The fixed body of a cycloidal robot reducer sits in an arm casting by a 190 H7 register and sixteen M8 bolts on 208 mm, within 250 mm diameter, and must press off that register in service. From the arm face, positive towards the output, it backs the outer rings of two 170 mm bearings, each 11.4 mm wide, at +11.1 and −22.1 mm; between them it holds forty 6 mm steel pins on 77 mm radius, round discs that sweep to radius 77.0; a 184 x 9 mm seal lies from +25 to +34 mm, and a cover with a 190 mm register and eight M5 screws on 180 mm seats at −33.5 mm. It takes 1,725 N m at peak, about 1.5 kN on a pin, with 7.8 kN thrust and 1,500 N m tilting, while warming from 20 to 60 °C in grease; 5,000 are needed yearly.

Warming by 40 K rules out aluminium: its 170 mm seat would open 0.08 mm against the steel ring, more than the 0.03 mm of tightness. I choose ductile iron, sand cast and turned.

A 33.2 mm wide land separates the bearing seats and gives each ring its shoulder. Its 155 mm bore clears the sweeping discs by 0.5 mm. Forty nearly half-round grooves of 6.003 mm let the pins turn. Grooves, both seats and the front spigot are ground in one holding, so the pins run true to the bearings and the arm.

The wall between bearing seat and spigot is 10 mm. The flange is 19.5 mm thick and 223 mm across, and its flat rear face just carries the 13 mm heads of M8 socket screws. Two M8 jacking threads lie midway between bolt holes and press on the arm face. A narrow relief beside that face lets the grinding wheel finish the spigot.

The model, in CadQuery:

```python
"""Housing. The arm face lies at z = 41.5, and the output is towards +z."""

import math
import cadquery as cq

EDGE = 0.5  # usual chamfer
DEBURR = 0.3  # light chamfer
SPIGOT_D = 190  # registers: ground h7 at the front for the arm casting, turned h8 at the rear for the cover
SPIGOT_RELIEF_D, SPIGOT_RELIEF_W = 189.4, 2  # for the grinding wheel
FLANGE_D = 223
REAR_RIM_Z = 8
FLANGE_REAR_Z = 22
FLANGE_FRONT_Z = 41.5
FRONT_RIM_Z = 76
BOLT_CIRCLE_R = 104  # mounting face: 16 x M8 on 208
BOLTS = 16
BOLT_HOLE_D = 9
JACK_THREAD = 8  # two M8 jacking holes, midway between bolt holes
JACK_RELIEF = 6  # opened to the bolt hole size from the rear
RIM_HOLE_R = 90  # rear rim: 8 x M5 on 180
RIM_HOLES = 8
RIM_THREAD = 5
RIM_THREAD_DEPTH = 8
RIM_DRILL_DEPTH = 11
FLANGE_PAD = (14, 10)  # recessed fields for the foundry's marks; they run out through the flange's edge
FLANGE_PAD_R = 108
FLANGE_PAD_ANGLES = (217.5, 232.5)
PAD_DEPTH = 1.5
PAD_CORNER = 2
PINS = 40
PIN_CIRCLE_R = 77
PIN_D = 6  # pins, housings and pairs of discs are matched in size groups of 0.002
GROOVE_D = PIN_D + 0.003  # ground in one holding with the main bearing seats; the pins turn in it
PIN_L = 32.6  # the ends stay as headed
PIN_END_PLAY = 0.6  # between the main bearings' outer rings, which seat on the housing and never on a pin
LAND_D = 155  # housing bore between the pins
MID_Z = 36  # plane between the discs
LAND_W = PIN_L + PIN_END_PLAY
LAND_REAR_Z, LAND_FRONT_Z = MID_Z - LAND_W / 2, MID_Z + LAND_W / 2
MAIN_OD = 170
MAIN_HOUSING_D = MAIN_OD - 0.03  # N7
SEAL_OD = 184
SEAL_W = 9
SEAL_TOP_Z = 75.5
SEAL_FLOOR_Z = SEAL_TOP_Z - SEAL_W
TAP_DRILL = {5: 4.2, 6: 5, 8: 6.8, 10: 8.5}
DRILL_POINT = 140


def polar(radius, angle):
    return radius * math.cos(math.radians(angle)), radius * math.sin(math.radians(angle))


BOLT_SPOTS = [polar(BOLT_CIRCLE_R, 360 / BOLTS * k) for k in range(BOLTS)]
JACK_SPOTS = [polar(BOLT_CIRCLE_R, 180 / BOLTS + a) for a in (0, 180)]
RIM_SPOTS = [polar(RIM_HOLE_R, 360 / RIM_HOLES * (k + 0.5)) for k in range(RIM_HOLES)]
PIN_SPOTS = [polar(PIN_CIRCLE_R, 360 / PINS * k) for k in range(PINS)]


def section(*points):
    """Half section of a round piece, from (diameter, height) corners."""
    return cq.Workplane("XZ").polyline([(d / 2, z) for d, z in points]).close()


def turned(*points):
    return section(*points).revolve(360, (0, 0), (0, 1))


def blind_hole(d, depth, drill_d, drill_depth, mouth, way):
    """Tapped or reamed hole with its drill point and countersink, from z = 0 upward (way 1) or downward (-1)."""
    point = drill_d / 2 / math.tan(math.radians(DRILL_POINT / 2))
    corners = [(0, 0), (d + 2 * mouth, 0), (d, mouth), (d, depth), (drill_d, depth), (drill_d, drill_depth), (0, drill_depth + point)]
    return turned(*[(across, way * z) for across, z in dict.fromkeys(corners)])


def countersink(d, mouth, way):
    return turned((0, 0), (d + 2 * mouth, 0), (d, way * mouth), (0, way * mouth))


def level(z):
    return cq.Workplane("XY", origin=(0, 0, z))


def copies(tool, spots, z):
    return level(z).pushPoints(spots).eachpoint(lambda loc: tool.val().moved(loc), True)


housing = turned(
    (MAIN_HOUSING_D + 2 * DEBURR, REAR_RIM_Z), (SPIGOT_D - 2 * EDGE, REAR_RIM_Z), (SPIGOT_D, REAR_RIM_Z + EDGE),
    (SPIGOT_D, FLANGE_REAR_Z), (FLANGE_D - 2, FLANGE_REAR_Z), (FLANGE_D, FLANGE_REAR_Z + 1),
    (FLANGE_D, FLANGE_FRONT_Z - EDGE), (FLANGE_D - 2 * EDGE, FLANGE_FRONT_Z),
    (SPIGOT_RELIEF_D, FLANGE_FRONT_Z), (SPIGOT_RELIEF_D, FLANGE_FRONT_Z + SPIGOT_RELIEF_W), (SPIGOT_D, FLANGE_FRONT_Z + SPIGOT_RELIEF_W),
    (SPIGOT_D, FRONT_RIM_Z - 1.5), (SPIGOT_D - 1.5, FRONT_RIM_Z),
    (SEAL_OD + 2 * DEBURR, FRONT_RIM_Z), (SEAL_OD, FRONT_RIM_Z - 0.8), (SEAL_OD, SEAL_FLOOR_Z),
    (MAIN_HOUSING_D + 2 * EDGE, SEAL_FLOOR_Z), (MAIN_HOUSING_D, SEAL_FLOOR_Z - EDGE), (MAIN_HOUSING_D, LAND_FRONT_Z),
    (LAND_D, LAND_FRONT_Z), (LAND_D, LAND_REAR_Z), (MAIN_HOUSING_D, LAND_REAR_Z), (MAIN_HOUSING_D, REAR_RIM_Z + DEBURR))

# half-round pin grooves
housing = housing.cut(level(LAND_REAR_Z).pushPoints(PIN_SPOTS).circle(GROOVE_D / 2).extrude(LAND_W))

housing = (
    housing.copyWorkplane(level(FLANGE_FRONT_Z))
    .pushPoints(BOLT_SPOTS)
    .cskHole(BOLT_HOLE_D, BOLT_HOLE_D + 2 * DEBURR, 90)
    .copyWorkplane(level(FLANGE_FRONT_Z))
    .pushPoints(JACK_SPOTS)
    .cskHole(JACK_THREAD, JACK_THREAD + 2 * DEBURR, 90)
)
housing = housing.cut(level(FLANGE_REAR_Z).pushPoints(JACK_SPOTS).circle(BOLT_HOLE_D / 2).extrude(JACK_RELIEF))

rear_mouth = countersink(BOLT_HOLE_D, DEBURR, 1)
housing = housing.cut(copies(rear_mouth, BOLT_SPOTS + JACK_SPOTS, FLANGE_REAR_Z))

rim_hole = blind_hole(RIM_THREAD, RIM_THREAD_DEPTH, TAP_DRILL[RIM_THREAD], RIM_DRILL_DEPTH, DEBURR, 1)
housing = housing.cut(copies(rim_hole, RIM_SPOTS, REAR_RIM_Z))

pad_length, pad_width = FLANGE_PAD
field = cq.Sketch().rect(pad_length, pad_width).vertices().fillet(PAD_CORNER).reset()
field_mouth = (
    cq.Sketch()
    .rect(pad_length + 2 * DEBURR, pad_width + 2 * DEBURR)
    .vertices()
    .fillet(PAD_CORNER + DEBURR)
    .reset()
)
pad = level(FLANGE_REAR_Z).placeSketch(field).extrude(PAD_DEPTH)
pad_rim = level(FLANGE_REAR_Z).placeSketch(field_mouth).extrude(DEBURR, taper=45)  # their rims are broken
for angle in FLANGE_PAD_ANGLES:
    for tool in (pad, pad_rim):
        housing = housing.cut(tool.translate((FLANGE_PAD_R, 0, 0)).rotate((0, 0, 0), (0, 0, 1), angle))

result = housing
```
